Upright for a welded robot stand; six to a stand, 2,400 a year. Heights are from the floor. It stands on a sill 120 mm wide whose top is at 80 mm, and carries a plate whose underside is at 972 mm. Rails of 100 mm square tube butt against its sides, centred at 312 and 795 mm, and need a full face to weld to.

Worst loads, both at once: 54 kN along the post, and 4.8 kN sideways when the robot's waist brakes. The arm on top reaches over 3 m, so any sway here is multiplied at its end. Both ends are welded all round.

The post is 100 × 100 × 5 mm box tube, 892 mm long, which fills the height between sill and plate. Its sides are as wide as the rails, but the 8 mm corners leave only 84 mm of each flat. The rails' two upright walls therefore meet the rounding, across a gap that opens from 0.6 to 8 mm, and need flare-bevel groove welds there; their top and bottom walls take plain fillets. On the 120 mm sill the post leaves 10 mm each side, but the sill's own 8 mm corners leave only 2 mm of that flat. A 5 mm fillet weld still fits: at its toe the rounding has dropped only 0.6 mm.

Strength is not the limit. 54 kN on about 1,850 mm² is 29 MPa. The sideways 4.8 kN bends the 383 mm bay between the rails, which adds about 17. I keep the section for stiffness, because the arm's end magnifies every movement of the stand.

S235 tube welds easily and needs only a saw cut at each end. A 6 mm vent at mid-height lets the air expand while the ends are welded shut. It lies between the two rail joints, so no rail covers it.

The part in CadQuery (millimetres):

```python
"""Post, drawn upright; z = 0 is at its mid-height, 526 mm above the floor."""

import cadquery as cq

PEDESTAL = 1000
BEAM_H = 80
POST = 100
TUBE_WALL = 5
TUBE_R = 8
VENT = 6
TOP_T = 28
POST_LENGTH = PEDESTAL - TOP_T - BEAM_H


def box_tube(width, height, length):
    bore = (
        cq.Workplane("XY")
        .box(width - 2 * TUBE_WALL, height - 2 * TUBE_WALL, length)
        .edges("|Z")
        .fillet(TUBE_R - TUBE_WALL)
    )
    vent = (
        cq.Workplane("XZ", origin=(0, -height / 2, 0))
        .circle(VENT / 2)
        .extrude(-TUBE_WALL)
    )
    return (
        cq.Workplane("XY")
        .box(width, height, length)
        .edges("|Z")
        .fillet(TUBE_R)
        .cut(bore)
        .cut(vent)  # vent for welding
    )


def make_post():
    return box_tube(POST, POST, POST_LENGTH)


result = make_post()
```
